Eight arms form a star that carries the suction pads of a glass lifter. Design the longest arm, which reaches sideways. Radii are from the star's axis.

- Root: held between a 10 mm disc of radius 190 mm on the operator's side and a 6 mm ring of radius 130 mm on the glass side, 50 mm apart.
- Neighbouring arms, 50 mm wide, lie 33 degrees to either side.
- Pad: its 20 mm stem slides through the arm at 710 mm, square to the glass.
- Index hole: the disc has a 21 mm hole at 170 mm, over this arm. It is reamed from the operator's side, and the tool runs 3 mm past the disc.
- Load at the stem: 2.5 kN, along it, across it or at a slant.
- The star turns under a fixed lug at 753 mm.
- Keep it light. 80 a year, in damp air.

The load may come along the stem or across it, so a square section suits both. The gap between disc and ring sets 50 mm. With a 4 mm wall, the moment at the disc's edge is 2.5 kN x 520 mm = 1.3 kNm, or 132 MPa with the tube's rounded corners: a factor of 2.7 in S355, or two when the load slants, at a fraction of a solid bar's mass.

Arms 50 mm wide and 33 degrees apart would touch at a radius of about 84 mm, so this one starts at 88. It ends at 728, which leaves 7.7 mm of steel beyond the stem's hole and 25 mm to the fixed lug.

The stem's hole is 20.5 mm through both walls, for free sliding. A 21 mm hole in the operator's wall at 170 mm lets the reamer run out. There are also a 16.5 mm cross hole at 570 mm and a 4 mm hole at 445 mm.

Saw and drill are enough; the arm is welded in and plated with the star.

The part in FreeCAD (millimetres):

```python
"""Side arm."""

import FreeCAD as App
import Part
from FreeCAD import Vector

DOWN = Vector(0, 0, -1)
tube_wall, tube_corner = 4, 6

stem_d = 20
side_r = 710
arm_size = 50
arm_root = 88
arm_overhang = 18
spare_inset = 140
index_r, index_d = 170, 21


def through_arm(r, d, depth=arm_size + 2):
    return Part.makeCylinder(d / 2, depth + 0.5, Vector(r, 0, arm_size / 2 + 0.5), DOWN)


index_hole = through_arm(index_r, index_d, tube_wall + 2)
side_arm_holes = [through_arm(side_r, stem_d + 0.5), through_arm(side_r - spare_inset, 16.5), through_arm(445, 4, tube_wall + 2), index_hole]


def rounded_bar(start, end, w, h, corner):
    """A bar along X, with its four long edges rounded."""
    bar = Part.makeBox(end - start, w, h, Vector(start, -w / 2, -h / 2))
    long_edges = [e for e in bar.Edges if e.BoundBox.XLength > 1]
    return bar.makeFillet(corner, long_edges)


w = arm_size
h = arm_size
start = arm_root
end = side_r + arm_overhang
holes = side_arm_holes
wall = tube_wall
corner = tube_corner

piece = rounded_bar(start, end, w, h, corner)
piece = piece.cut(rounded_bar(start - 1, end + 1, w - 2 * wall, h - 2 * wall, corner - wall))
for hole in holes:
    piece = piece.cut(hole)

result = piece
Part.show(result)
```
